Design the link between a robot's shoulder and elbow. Datum is the shoulder axis: z toward the elbow, x forward, y outward along the axis, in mm.

- Shoulder drive: output face at y 88, spigot 208, 24 M12 threads on a 172 circle.
- Elbow drive: parallel axis at z 900, output face at y 66, spigot 132, 15 M12 threads on a 108 circle.
- Peak torques: 7,600 N m at the shoulder, 3,000 at the elbow.
- A 22 mm cable bundle enters from outside on the shoulder axis and leaves on the elbow axis.
- Covers pass at y 187 by the shoulder and 184 by the elbow.
- Rubber stops touch the link at (x, z) = (74, −159) with y 51, (210, 174) with y 125, (133, 738) with y 114, and (−25, 624) with y 95.
- Each drive is greased through its output face, on its axis.

Our mill is shorter than the link. 400 a year.

Cables must run inside from axis to axis, so the link is a hollow box, cast in ductile iron round a core. Walls are 12 mm. At its narrowest, near the elbow, the box is about 160 × 92 mm, and even the full shoulder peak of 7,600 N m gives only about 36 MPa there.

Each end is a round hub. Its inner side has a 6 mm deep seat for the drive's spigot. The floor behind is 16 mm thick at the shoulder and 22 mm at the elbow, and the screws go in from the open cable side. A threaded hole on each axis takes the grease nipple. A cast bridge near the shoulder takes a cable tie.

A finger on the shoulder hub reaches the rear stop; the other stops meet the box's edges.

Because the link is longer than the mill, three outer pads are faced first and two 10 mm holes reamed in them. Both seats are then cut from these, which keeps the axes parallel.

The model, in CadQuery:

```python
"""Lower arm."""

import math
import cadquery as cq

ARM_LENGTH = 900
STOCK = 3  # on the machined faces of castings
LEAD = 0.8  # chamfer at the mouth of a seat
BRIDGE_H = 22  # cast tie bridges
PITCH = {3: 0.5, 4: 0.7, 5: 0.8, 6: 1, 8: 1.25, 10: 1.5, 12: 1.75, 16: 2, 20: 2.5}
TAP_DRILL = {3: 2.5, 4: 3.3, 5: 4.2, 6: 5, 8: 6.8, 10: 8.5, 12: 10.2, 16: 14, 20: 17.5}
CLEARANCE = {3: 3.4, 4: 4.5, 5: 5.5, 6: 6.6, 8: 9, 10: 11, 12: 13.5, 16: 17.5, 20: 22}
TOOTHED_WASHER, LUG_T = (5.3, 10, 0.6), 1  # DIN 6798 A, under each earth lug; its teeth aren't drawn


def polar(r, angle, u=0, v=0):
    return u + r * math.cos(math.radians(angle)), v + r * math.sin(math.radians(angle))


def ring(r, count, first=0, at=(0, 0)):
    return [polar(r, first + 360 * k / count, *at) for k in range(count)]


def corners(*points):
    """The outline of a polygon (u, v, corner radius), anticlockwise."""
    circles = []
    for a, b, c in zip(points[-1:] + points[:-1], points, points[1:] + points[:1]):
        into, out = complex(b[0] - a[0], b[1] - a[1]), complex(c[0] - b[0], c[1] - b[1])
        into, out = into / abs(into), out / abs(out)
        r = math.copysign(b[2], (out / into).imag)
        centre = complex(*b[:2]) + r * 1j * (into + out) / (1 + (out / into).real)
        circles.append((centre.real, centre.imag, r))
    return circles


def panel(u0, u1, v0, v1, r):
    return corners((u0, v0, r), (u1, v0, r), (u1, v1, r), (u0, v1, r))


def normals(outline):
    """The outward normal of the straight that leaves each circle."""
    result = []
    for a, b in zip(outline, outline[1:] + outline[:1]):
        span = complex(b[0] - a[0], b[1] - a[1])
        lean = (a[2] - b[2]) / abs(span)
        result.append(span / abs(span) * complex(lean, -math.sqrt(1 - lean**2)))
    return result


def inset(outline, by, least=3):
    """The outline moved inward; corners keep a radius of `least`."""
    sides, circles = normals(outline), []
    for (u, v, r), a, b in zip(outline, sides[-1:] + sides[:-1], sides):
        new = math.copysign(max(math.copysign(1, r) * (r - by), min(least, abs(r))), r)
        shift = (r - by - new) * (a + b) / max(1 + (b / a).real, 1e-6)
        circles.append((u + shift.real, v + shift.imag, new))
    return circles


def arcs(outline):
    """Start, middle and end of each of the outline's arcs."""
    sides, result = normals(outline), []
    for (u, v, r), a, b in zip(outline, sides[-1:] + sides[:-1], sides):
        sweep = math.copysign(math.atan2((b / a).imag, (b / a).real) * math.copysign(1, r) % math.tau, r)
        middle = a * complex(math.cos(sweep / 2), math.sin(sweep / 2))
        result.append([(u + r * n.real, v + r * n.imag) for n in (a, middle, b)])
    return result


def contour(level, outline):
    """The outline, drawn in x and z at y = level."""
    turns = arcs(outline)
    path = cq.Workplane("XZ", origin=(0, level, 0)).moveTo(*turns[0][0])
    for k, (start, middle, end) in enumerate(turns):
        if k:
            path = path.lineTo(*start)
        path = path.threePointArc(middle, end)
    return path.close()


def block(start, end, outline, draft=0, first=0, last=0, to=None):
    """Extrudes the outline along y, with draft or lofted `to` another; first and last round the edges at its ends."""
    if draft or to:
        top = to or inset(outline, (end - start) * math.tan(math.radians(draft)))
        wires = [contour(start, outline).val(), contour(end, top).val()]
        body = cq.Workplane(obj=cq.Solid.makeLoft(wires, True))
    else:
        body = contour(start, outline).extrude(start - end)
    if first:
        body = body.faces("<Y").edges().fillet(first)
    if last:
        body = body.faces(">Y").edges().fillet(last)
    return body


def turned(points, at=(0, 0)):
    """A round piece along y, from half its section: (r, level) or (r, level, corner radius)."""
    profile = cq.Sketch().polygon([p[:2] for p in points + points[:1]])
    for p in points:
        if len(p) > 2:
            profile = profile.reset().vertices(cq.selectors.NearestToPointSelector((p[0], p[1], 0))).fillet(p[2])
    plane = cq.Plane(origin=(at[0], 0, at[1]), xDir=(0.6, 0, -0.8), normal=(0.8, 0, 0.6))
    return cq.Workplane(plane).placeSketch(profile.reset()).revolve(360, (0, 0), (0, 1))


def disc(start, end, d, at=(0, 0)):
    return turned([(0, start), (d / 2, start), (d / 2, end), (0, end)], at)


def drill(level, points, d, depth, tap=0, thread=0, flat=False):
    """Tools for holes that go down from y = level."""
    mouth = [(tap / 2, -0.5), (tap / 2, thread), (d / 2, thread)] if tap else [(d / 2, -0.5)]
    tip = depth + (0 if flat else 0.3 * d)
    tool = (
        cq.Workplane("XZ")
        .polyline([(0, -0.5), *mouth, (d / 2, depth), (0, tip)])
        .close()
        .revolve(360, (0, 0), (0, 1))
        .val()
    )
    return cq.Workplane("XZ", origin=(0, level, 0)).pushPoints(points).eachpoint(lambda loc: tool.moved(loc), True)


def tapped(level, points, d, thread, depth=None):
    return drill(level, points, TAP_DRILL[d], depth or thread + 2 * PITCH[d], d, thread)


def tie_bridge(where):
    """A cast lug with an eye for a cable tie; the harness lies on it along x."""
    bridge = block(-7, 7, corners((-26, -3, 1), (26, -3, 1), (20, BRIDGE_H, 5), (-20, BRIDGE_H, 5)))
    bridge = bridge.cut(block(-8, 8, panel(-9, 9, 4, BRIDGE_H - 7, 3)))
    return cq.Workplane(obj=bridge.val().moved(where))


EARTH_GRIP = TOOTHED_WASHER[2] + LUG_T
DECK_Y = 187
J2_CARRIER_R = 104
J2_OUT_Y = 88
BUFFER, J2_BACK_STOP, EAR_ANGLE, EAR_R, EAR_Y = (32, 12), 83, 68, (153, 196), (35, 67)
ARM_Y, ARM_WALL, HUB_FACE_Y = (88, 180), 12, 168
ARM_SIDE = corners((60, -100, 20), (184, 38, 26), (190, 112, 150), (232, 250, 420), (122, 775, 900), (108, 900, 20), (-72, 900, 20), (-76, 800, 30), (-26, 730, 130), (-20, 330, 500), (-48, 205, 110), (-126, 112, 30), (-100, -60, 20))
ARM_PADS, PAD_TAP, PAD_Y, PAD_THREAD = [(58, 675), (59, 478), (78, 193)], 30, ARM_Y[1] + 4, 9
TOOLING_MOUTH, TOOLING_AT = (10, 4), [(x - PAD_TAP, z) for x, z in ARM_PADS[::2]]
J2_HUB_R, J2_HUB_Y, J2_FLOOR_Y = 160, 70, 104
J3_HUB_R, J3_HUB_Y, J3_FLOOR_Y = 117, 14, 88
J3_CARRIER_R = 66
J3_OUT_Y = 66
J3_AT = (0, ARM_LENGTH)
ARM_BRIDGE = cq.Location(cq.Plane(origin=(108, J2_FLOOR_Y - 1, 20), xDir=(1, 0, 0), normal=(0, 1, 0))) * cq.Location((0, 0, 0), (0, 0, 1), -100)  # at the rim of the hub's opening, where a hand reaches it
J2_CARRIER_SCREWS = ring(86, 24, 7.5)
J3_CARRIER_SCREWS = ring(54, 15, 6, J3_AT)
BOND_THREAD = math.ceil(8 - EARTH_GRIP + 1.5 * PITCH[5])  # the lower arm's earth


def hub_rooms(body, at, carrier_r, skirt_r, out_y, floor_y, room_r, roof, opening_r, relief_r):
    """Hollows a hub of the lower arm: the reducer's side, and the cable room over the floor."""
    pilot, seat = carrier_r - STOCK, out_y - STOCK
    body = body.cut(turned([(0, 0), (skirt_r + 1, 0), (skirt_r, out_y - 6, 4), (pilot, out_y - 6), (pilot, seat), (relief_r + 4, seat), (relief_r, out_y + 1), (0, out_y + 1)], at))
    face = floor_y + STOCK
    return body.cut(turned([(0, floor_y - 1), (relief_r, floor_y - 1), (relief_r + 4, face), (opening_r - 3, face), (opening_r + 1, floor_y - 1), (room_r, floor_y - 1, 6), (room_r - 8, roof, 10), (opening_r, roof, 4), (opening_r, 200), (0, 200)], at))


def arm_casting():
    inner, outer = ARM_Y
    finger = block(J2_HUB_Y, 108, panel(BUFFER[1], BUFFER[1] + 36, 135, EAR_R[1], 4), last=6).union(
        block(EAR_Y[0], J2_HUB_Y + 2, panel(BUFFER[1], BUFFER[1] + 36, *EAR_R, 4), first=2)
    )
    slot = (
        disc(26, 32, 2 * (J3_HUB_R + 5))
        .cut(disc(20, 40, 2 * J3_HUB_R - 6))
        .intersect(block(20, 40, corners((0, 0, 1), (*polar(160, 210), 1), (*polar(160, 235), 1))))
    )

    arm = block(inner, outer, inset(ARM_SIDE, -3), to=ARM_SIDE, first=12, last=10)
    arm = arm.cut(block(HUB_FACE_Y, outer + 2, corners((260, -150, 30), (260, 128, 30), (56, 122, 40), (-44, 198, 30), (-200, 198, 30), (-200, -150, 30)), draft=-45))
    arm = arm.union(turned([(0, J2_HUB_Y), (J2_HUB_R, J2_HUB_Y, 3), (J2_HUB_R - 2, 112, 60), (134, HUB_FACE_Y - 1, 12), (0, HUB_FACE_Y - 1)]))
    low, high = HUB_FACE_Y - 4, DECK_Y - 3
    arm = arm.union(turned([(0, low), (112, low), (112 - (high - low) * math.tan(math.radians(3)), high, 2), (0, high)]))  # collar under the cable cover
    arm = arm.union(turned([(0, J3_HUB_Y), (J3_HUB_R, J3_HUB_Y, 3), (J3_HUB_R + 2, outer - 1, 6), (0, outer - 1)], J3_AT))
    arm = arm.union(block(72, 122, corners((-130, 70, 10), (-20, 130, 10), (-30, 222, 10), (-114, 200, 12)), first=5, last=6))  # J2 zero lug
    arm = arm.union(finger.rotate((0, 0, 0), (0, 1, 0), EAR_ANGLE + J2_BACK_STOP))
    arm = arm.cut(slot.translate((0, 0, ARM_LENGTH)))
    arm = arm.union(block(98, 122, corners((75, 985, 10), (38, 1060, 14), (-52, 1060, 14), (-52, 985, 10)), first=4, last=4))  # J3 zero lug
    arm = arm.union(block(92, 138, corners((-20, 738, 8), (-20, 800, 8), (-78, 800, 8), (-68, 738, 8)), first=3, last=5))
    for x, z in ARM_PADS:
        arm = arm.union(block(outer - 2, PAD_Y + STOCK, [(x - PAD_TAP, z, 17), (x + PAD_TAP, z, 17)], draft=25))

    cavity = block(inner + ARM_WALL, outer - ARM_WALL, inset(ARM_SIDE, ARM_WALL, 8), first=6, last=6)
    low, high = outer - ARM_WALL - 6, outer - ARM_WALL + 1
    for at in TOOLING_AT:
        cavity = cavity.cut(turned([(0, low), (12 - (high - low) * math.tan(math.radians(20)), low), (12, high), (0, high)], at))
    cavity = cavity.cut(block(HUB_FACE_Y - ARM_WALL, outer, corners((260, -150, 30), (260, 134, 30), (58, 128, 40), (-42, 204, 30), (-200, 204, 30), (-200, -150, 30)), draft=-45))
    cavity = cavity.cut(disc(80, J2_FLOOR_Y + 10, 230))
    arm = arm.cut(cavity)

    arm = hub_rooms(arm, (0, 0), J2_CARRIER_R, 127, J2_OUT_Y, J2_FLOOR_Y, 132, HUB_FACE_Y - ARM_WALL - 1, 98, 65)
    arm = hub_rooms(arm, J3_AT, J3_CARRIER_R, 100, J3_OUT_Y, J3_FLOOR_Y, 106, outer - ARM_WALL - 1, 66, 35)
    return arm.union(tie_bridge(ARM_BRIDGE))


arm = arm_casting()

# machined seats and lands
for at, r, floor in (((0, 0), J2_CARRIER_R, J2_OUT_Y), (J3_AT, J3_CARRIER_R, J3_OUT_Y)):
    mouth = floor - 6
    arm = arm.cut(turned([(0, floor), (r, floor), (r, mouth + LEAD), (r + LEAD + 0.2, mouth - 0.2), (0, mouth - 0.2)], at))
arm = arm.cut(disc(J2_FLOOR_Y, J2_FLOOR_Y + STOCK + 0.2, 192))
arm = arm.cut(disc(J3_FLOOR_Y, J3_FLOOR_Y + STOCK + 0.2, 128, J3_AT))
for x, z in ARM_PADS:
    arm = arm.cut(block(PAD_Y, PAD_Y + STOCK + 0.5, [(x - PAD_TAP, z, 20), (x + PAD_TAP, z, 20)]))

# carrier screws
arm = arm.cut(drill(J2_FLOOR_Y, J2_CARRIER_SCREWS, CLEARANCE[12], J2_FLOOR_Y - J2_OUT_Y + 0.2))
arm = arm.cut(drill(J3_FLOOR_Y, J3_CARRIER_SCREWS, CLEARANCE[12], J3_FLOOR_Y - J3_OUT_Y + 0.2))

# pads
pad_taps = [(x + s, z) for x, z in ARM_PADS for s in (-PAD_TAP, PAD_TAP) if (x + s, z) not in TOOLING_AT]
arm = arm.cut(tapped(PAD_Y, pad_taps, 8, PAD_THREAD))
arm = arm.cut(tapped(PAD_Y, TOOLING_AT, 8, PAD_THREAD + TOOLING_MOUTH[1]))

# zero lug, earth and grease ports
arm = arm.cut(drill(122, [(-36, 1043), (-8, 1039), (32, 1040)], 12, 24))
arm = arm.cut(tapped(J2_FLOOR_Y - 1, [(-30, 30)], 5, BOND_THREAD))
arm = arm.cut(tapped(J2_FLOOR_Y - 1, [(0, 0)], 8, 9, depth=15))
arm = arm.cut(tapped(J3_FLOOR_Y - 1, [J3_AT], 8, 9, depth=21))

# tooling holes
arm = arm.cut(drill(PAD_Y, TOOLING_AT, *TOOLING_MOUTH, flat=True))

result = arm
```
